A removable front leg of a portable ball launcher plugs into this short socket on the welded centre frame. The leg's 22 mm square spigot slides in by 75 mm and is caught by a 6 mm spring button, 17 mm inside the mouth and on top. At its other end the socket is welded to a 25 mm square cross tube, from which it leaves at 19 degrees in plan; the cross tube's end already takes up the leg's slight downward slope. It must pass on a bending moment of 84 N m, outdoors. The frame has one on the left and one on the right, 10,000 a year in all.

Square tube of 25 × 25 × 1.2 leaves 22.6 mm inside, so the 22 mm spigot slides with 0.6 mm of play and cannot turn. The weld bead inside ordinary tube can use up that play, so I order the tube with its inner bead removed. At the inner end of the spigot the tube carries the full moment: 84,000 / 830 = 101 MPa, which mild steel stands.

I saw one end square and mitre the other by 9.5 degrees, half of the splay. The length is 84 mm on the centre line and 82 mm on the shortest side, so the spigot ends about 7 mm before the welded joint.

The button's hole is 6.3 mm and lies 67 mm from the mitre on the centre line. I drill it through both walls. Turned over, the same piece then serves the other side with a hole still on top, and the shop stocks one stub instead of two. It is powder coated with the frame.

The model, in CadQuery:

```python
"""Front stub, lying on its side: x runs from the mitred end to the mouth, and the walls at +y and -y are top and bottom in the frame."""

import math
import cadquery as cq

TUBE = 25
TUBE_WALL = 1.2
TUBE_R = 2
SPLAY = {"front": 19, "rear": 37}
STUB_L = {"front": 84, "rear": 100}
BUTTON_HOLE = 6.3
BUTTON_FROM_SEAM = 17


def slope(degrees):
    return math.tan(math.radians(degrees))


def square_bar(length, size, radius):
    """Along x from -TUBE to length, with rounded corners."""
    return (
        cq.Workplane("YZ", origin=(-TUBE, 0, 0))
        .rect(size, size)
        .extrude(length + TUBE)
        .edges("|X")
        .fillet(radius)
    )


def square_tube(length, start=0.0):
    """Along x from 0; start is a mitre about y, which shortens the +z side."""
    run = TUBE * slope(start)
    mitre = (
        cq.Workplane("XZ")
        .polyline([(-2 * TUBE, -TUBE), (-run, -TUBE), (run, TUBE), (-2 * TUBE, TUBE)])
        .close()
        .extrude(TUBE, both=True)
    )
    return (
        square_bar(length, TUBE, TUBE_R)
        .cut(square_bar(length, TUBE - 2 * TUBE_WALL, TUBE_R - TUBE_WALL))
        .cut(mitre)
    )


end = "front"

# through both walls, so that one stub serves left and right
button_hole = (
    cq.Workplane("XZ")
    .center(STUB_L[end] - BUTTON_FROM_SEAM, 0)
    .circle(BUTTON_HOLE / 2)
    .extrude(TUBE, both=True)
)

result = square_tube(STUB_L[end], SPLAY[end] / 2).cut(button_hole)
```
